Behind a slot 494 mm wide and 34 mm high across an indoor robot's front, a scanning lidar looks out, and this piece closes the slot's back and roof so that visitors see neither cables nor stray reflections; 200 are needed a year. With the datum on the deck below the robot's centre, y rearward, the deck takes M4 screws at (±70, -129) and (±200, -129), and the lidar needs the room ahead of y -150. The roof carries two 170 g speakers at (±100, -190), each with M3 screws 82 mm apart, that sound downward, a camera bracket with M4 screws at (±24, -192) whose 90 mm wide camera looks down ahead of y -207, and two sensor brackets with M4 screws at (±167, -164) and (±168, -153) that look down at (±158, -224), all inside a rounded cover.

Back and roof in one sheet leave no gap for light, so I bend 1.5 mm aluminium twice: a 26 mm foot on the deck, an upright at y -145 and a roof 34.5 mm above the deck. The width of 490 mm clears the slot's ends by 2 mm a side. The roof's front edge is cut to the inside of the cover, with about 1 mm of air at the height of the slot's top; the cover's front leans in above that, which leaves about 0.6 mm at the sheet's upper edge.

Four 4.5 mm holes hold the foot. Under each speaker five slots of 44 × 4 mm let the sound down. A notch 94 mm wide gives the camera its view, and two of 16 × 40 mm serve the sensors. The brackets' holes take pressed-in M4 nuts, as 1.5 mm of sheet holds too little thread.

The roof carries well under a kilogram over its whole width, so thin sheet is enough. Matt black powder coat swallows the lidar's stray light and hides the inside. Openings of this kind cost a laser nothing extra, which a moulded liner would first have to earn back.

The model, in build123d:

```python
"""Slot liner. Back and roof of the lidar's slot; the speakers sound down through the roof, and the floor camera and two drop sensors look out through its notches."""

import math
from collections import namedtuple
from build123d import *

FRONT = -1
SIDES = (-1, 1)


def pair(x, y=0):
    return [(side * x, y) for side in SIDES]


CLEAR = {2.5: 2.9, 3: 3.4, 4: 4.5, 5: 5.5, 6: 6.6}
CLINCH_HOLE = 5.4
THIN_SHEET = 1.5
LEAN = 8
SCREEN_Z, CHEST_Y = 795, 195
WALL = 3.2
SKIN_DRAFT = 2.6


def chest_y(z):
    """How far the flat of the chest, and that of the back, stands from the middle."""
    return CHEST_Y - (z - SCREEN_Z) * math.tan(math.radians(LEAN))


BODY_ROWS = (
    (74, 220, 232, 90, 90), (100, 250, 252, 90, 90), (120, 264, 261, 90, 90), (150, 279, 266, 88, 88),
    (200, 290, 268, 84, 84), (270, 294, 265, 84, 84), (350, 294, chest_y(350), 92, 92), (420, 292, chest_y(420), 108, 112),
    (490, 289, chest_y(490), 127, 125), (560, 285, chest_y(560), 140, 125), (690, 274, chest_y(690), 140, 125),
    (820, 257, chest_y(820), 140, 125), (900, 241, chest_y(900), 140, 123), (980, 219, chest_y(980), 140, 112),
    (1035, 196, chest_y(1035), 140, 96), (1080, 167, 149, 104, 69), (1115, 126, 122, 52, 40),
    (1133, 82, 81, 21, 19), (1145, 32, 32, 10, 10))
WAIST_Z = 347
SLOT_WIDTH = 494
SLOT_HEIGHT = 34
VENT_PITCH = 8
DROP_SENSOR_SCREWS = [(0, -8), (0, 8)]
STAIR_AT, STAIR_TURN, STAIR_NOTCH, STAIR_NOTCH_AT = (165, -176), -8, (16, 40, 3), (0, -48)
LINER_Y = -145
LINER_PATH = ((LINER_Y + 26, 0.75), (LINER_Y, 0.75), (LINER_Y, SLOT_HEIGHT + 1.25), (-260, SLOT_HEIGHT + 1.25))
LINER_SCREWS = pair(70, LINER_Y + 16) + pair(200, LINER_Y + 16)
SPEAKER_AT = pair(100, -190)
SPEAKER_SCREWS = pair(41)
LINER_TOP, GRILLE = SLOT_HEIGHT + 2, (44, 4)
CAMERA, CAMERA_FEET, CAMERA_SCREWS = (90, 25, 25), pair(24, 19), pair(22.5)
CHEST_CAMERA_Y = -104
FLOOR_CAMERA_Y = -211
Bracket = namedtuple("Bracket", "tilt reach leg width feet screws window", defaults=(None,))
DROP_MOUNTING = (18, [(0, 12), (0, 23)], DROP_SENSOR_SCREWS, (12, 7, 1))
BRACKETS = {"Camera bracket": Bracket(10, 30, 40, 62, CAMERA_FEET, CAMERA_SCREWS), "Floor camera bracket": Bracket(32, 9.5, 20, 62, CAMERA_FEET, CAMERA_SCREWS),
            "Drop bracket": Bracket(55, 45, 59, *DROP_MOUNTING), "Stair bracket": Bracket(40, 26, 40, *DROP_MOUNTING)}


def row_at(rows, share):
    """The row at a share of the way up the outline, on curves that never overshoot the given rows."""
    steps = [math.hypot(b[0] - a[0], b[1] - a[1]) for a, b in zip(rows, rows[1:])]
    rates = [[(v - u) / h for u, v in zip(a, b)] for a, b, h in zip(rows, rows[1:], steps)]
    inner = [[2 * p * q / (p + q) if p * q > 0 else 0 for p, q in zip(a, b)] for a, b in zip(rates, rates[1:])]
    slopes = [rates[0], *inner, rates[-1]]
    run, k = share * sum(steps), 0
    while k < len(steps) - 1 and run > steps[k]:
        run, k = run - steps[k], k + 1
    t, h = run / steps[k], steps[k]
    return [(1 + 2 * t) * (1 - t) ** 2 * a + t * (1 - t) ** 2 * h * p + t * t * (3 - 2 * t) * b + t * t * (t - 1) * h * q
            for a, b, p, q in zip(rows[k], rows[k + 1], slopes[k], slopes[k + 1])]


def skin_point(rows, side, share, turn, inset=0):
    """A point of the right flank, from the seam (turn 0) to the flat (turn 90), inset under the surface."""
    z, half, depth, front_flat, rear_flat = row_at(rows, share)
    flat = front_flat if side == FRONT else rear_flat
    lean = max(row[2] for row in rows) * math.tan(math.radians(SKIN_DRAFT))
    sin, cos = math.sin(math.radians(turn)), math.cos(math.radians(turn))
    point = Vector(flat + (half - flat - lean * sin) * cos, side * depth * sin, z)
    if inset:
        up = skin_point(rows, side, share + 0.001, turn) - skin_point(rows, side, share - 0.001, turn)
        along = skin_point(rows, side, share, turn + 0.1) - skin_point(rows, side, share, turn - 0.1)
        point += up.cross(along).normalized() * side * inset
    return point


def share_at(rows, z):
    low, high = 0, 1
    while high - low > 1e-8:
        middle = (low + high) / 2
        low, high = (middle, high) if row_at(rows, middle)[0] < z else (low, middle)
    return low


def waist_outline(z, gap):
    """The inside of the shells at a height, less a gap, in lines and arcs."""
    share = share_at(BODY_ROWS, z)
    points = [skin_point(BODY_ROWS, FRONT, share, turn, WALL + gap) for turn in range(0, 91, 15)]
    points = [(round(p.X, 1), round(p.Y, 1) if k else 0) for k, p in enumerate(points)]
    with BuildSketch() as sketch:
        with BuildLine():
            for k in range(0, 6, 2):
                ThreePointArc(*points[k:k + 3])
            Line(points[-1], (0, points[-1][1]))
            mirror(about=Plane.YZ)
            mirror(about=Plane.XZ)
        make_face()
    return sketch.sketch


def bent_section(path, thickness):
    """Sheet along a path in YZ, bent to an inner radius of one thickness."""
    with BuildSketch(Plane.YZ) as sketch:
        with BuildLine():
            FilletPolyline(*path, radius=1.5 * thickness)
        trace(line_width=thickness)
    return sketch.sketch


def holes(plane, points, d, depth):
    with Locations(*[plane.location * Pos(*point) for point in points]):
        Hole(d / 2, depth)


def window(plane, centres, size, depth):
    """Rounded openings: width, height and corner radius, or a slot of width and height."""
    with BuildSketch(plane) as sketch:
        with Locations(*centres):
            if len(size) == 3:
                RectangleRounded(*size)
            else:
                SlotOverall(max(size), min(size), rotation=90 * (size[1] > size[0]))
    extrude(sketch.sketch, depth, both=True, mode=Mode.SUBTRACT)


def shifted(points, centres):
    return [(x + u, y + v) for u, v in centres for x, y in points]


def in_plan(places, points):
    """Where the points of each place lie, seen from above."""
    return [tuple((place * Pos(*point)).position)[:2] for place in places for point in points]


def level(z):
    return Plane.XY.offset(z)


CHEST_CAMERA_FEET, FLOOR_CAMERA_FEET = (shifted(CAMERA_FEET, [(0, y)]) for y in (CHEST_CAMERA_Y, FLOOR_CAMERA_Y))
STAIR_BRACKETS = [Location((side * STAIR_AT[0], STAIR_AT[1], WAIST_Z + LINER_TOP), side * STAIR_TURN) for side in SIDES]
STAIR_SCREWS = in_plan(STAIR_BRACKETS, BRACKETS["Stair bracket"].feet)

with BuildPart() as liner:
    extrude(bent_section(LINER_PATH, THIN_SHEET), SLOT_WIDTH / 2 - 2, both=True)
    extrude(waist_outline(WAIST_Z + SLOT_HEIGHT, 1), 2 * SLOT_HEIGHT, both=True, mode=Mode.INTERSECT)
    holes(Plane.XY, LINER_SCREWS, CLEAR[4], THIN_SHEET)
    holes(level(LINER_TOP), shifted(SPEAKER_SCREWS, SPEAKER_AT), CLEAR[3], THIN_SHEET)
    window(level(LINER_TOP), shifted([(0, k * VENT_PITCH) for k in range(-2, 3)], SPEAKER_AT), GRILLE, THIN_SHEET)
    window(level(LINER_TOP), [(0, FLOOR_CAMERA_Y - 26)], (CAMERA[0] + 4, 60, 3), THIN_SHEET)
    for place in STAIR_BRACKETS:
        window(Plane(Pos(0, 0, -WAIST_Z) * place), [STAIR_NOTCH_AT], STAIR_NOTCH, THIN_SHEET)
    holes(level(LINER_TOP), FLOOR_CAMERA_FEET + STAIR_SCREWS, CLINCH_HOLE, THIN_SHEET)

result = liner.part
```
